A robotic mower charges by driving a metal fin under a sprung contact on its dock. Design that contact.

Datum: the centre of an M3 stud on the front face of an upright plastic flange. u points towards the arriving mower, z up.

- Carry 3 A from the stud to the fin.
- The docked fin is 1.5 mm thick and stands on edge. Its top edge runs from u 45.5, z 8 through u 59.5, z 14 to u 79.5, z 18.
- Press on it with 4 to 8 N when docked.
- The fin may stand 10 mm off to either side, and may overrun by 15 mm towards the flange without bending the contact for good.
- Room: the flange ends 6.9 mm below the stud. A roof lies at z 16 by the flange, z 23 at u 53 and z 43 at u 78. The inside width is at least 58 mm.
- Outdoors, damp, docked several times a day.
- 60,000 a year.

The contact has to be conductor and spring in one, so I stamp it from 0.5 mm phosphor bronze, form it on a multi-slide and nickel plate it against damp.

A short tab with a 3.3 mm hole hangs on the stud. From it a leaf runs 48 mm out to a knee that bears on the fin's ramp, then rises at 32° for 30 mm to guide the fin in. The 30 mm width covers the sideways error.

The shape is drawn as it sits when docked. It is formed 7° lower, so the fin lifts the knee by 46.5 × tan 7° = 5.7 mm. At 3EI/L³ = 1.0 N/mm that gives about 6 N, and 6 × 46.5/1.25 = 220 MPa at the root. A 15 mm overrun lifts it 5.5 mm more, to about 430 MPa, still under the roughly 550 MPa from which hard bronze springs back. Bends have a 1.5 mm inside radius.

The model, in FreeCAD:

```python
"""Dock contact. A leaf that hangs from its tab, as the docked fin holds it up; with the mower away it springs down by 7 degrees.
x runs away from the arriving mower and z up; the brief's datum lies at x = 225.5, y = 0, z = 177, so u = 225.5 - x."""

import math
import FreeCAD as App
import Part
from FreeCAD import Vector

WALL = 2.5
TOWER_X = 228
ARM_SCREW = (21, 177)
CONTACT_T, CONTACT_W, CONTACT_Z, CONTACT_RISE = 0.5, 30, 186, 32


def slope(degrees):
    return math.tan(math.radians(degrees))


def polar(r, degrees, at=(0, 0)):
    return at[0] + r * math.cos(math.radians(degrees)), at[1] + r * math.sin(math.radians(degrees))


def outline(corners, y=0.0):
    """A closed outline through corners (x, z, radius)."""
    points, bends = [Vector(c[0], y, c[1]) for c in corners], []
    for k, p in enumerate(points):
        r = corners[k][2] if len(corners[k]) > 2 else 0
        a = (points[k - 1] - p).normalize()
        b = (points[(k + 1) % len(points)] - p).normalize()
        half = a.getAngle(b) / 2
        reach = r / math.tan(half)
        middle = p + (a + b).normalize() * (r / math.sin(half) - r)
        bends.append((p + a * reach, middle, p + b * reach, r))
    edges = []
    for k, (start, middle, end, r) in enumerate(bends):
        if r:
            edges.append(Part.Arc(start, middle, end).toShape())
        edges.append(Part.LineSegment(end, bends[(k + 1) % len(bends)][0]).toShape())
    return Part.Wire(edges)


def slab(profile, y0=-300, y1=300):
    """A side view (x, z, radius), drawn out from y0 to y1."""
    return Part.Face(outline(profile, y0)).extrude(Vector(0, y1 - y0, 0))


ARM_FLANGE_X = TOWER_X - WALL
CONTACT_KNEE, CONTACT_TIP, CONTACT_TAB_Z, CONTACT_BEND = 177, 30, 172, 1.5  # the knee bears on the fin's ramp; the free tip stands 8 mm above the fin's nose

root = ARM_FLANGE_X - CONTACT_T
tip = polar(CONTACT_TIP, 180 - CONTACT_RISE, (CONTACT_KNEE, CONTACT_Z))
lift = polar(CONTACT_T, 90 - CONTACT_RISE, tip)
side = [(root, CONTACT_TAB_Z), (root, CONTACT_Z, CONTACT_BEND), (CONTACT_KNEE, CONTACT_Z, CONTACT_BEND + CONTACT_T), tip, lift,
        (CONTACT_KNEE + CONTACT_T * slope(CONTACT_RISE / 2), CONTACT_Z + CONTACT_T, CONTACT_BEND), (ARM_FLANGE_X, CONTACT_Z + CONTACT_T, CONTACT_BEND + CONTACT_T), (ARM_FLANGE_X, CONTACT_TAB_Z)]
leaf = slab(side, -CONTACT_W / 2, CONTACT_W / 2)
leaf = leaf.cut(Part.makeCylinder(3.3 / 2, TOWER_X - (root - 1), Vector(root - 1, 0, ARM_SCREW[1]), Vector(1, 0, 0)))

result = leaf
Part.show(result)
```
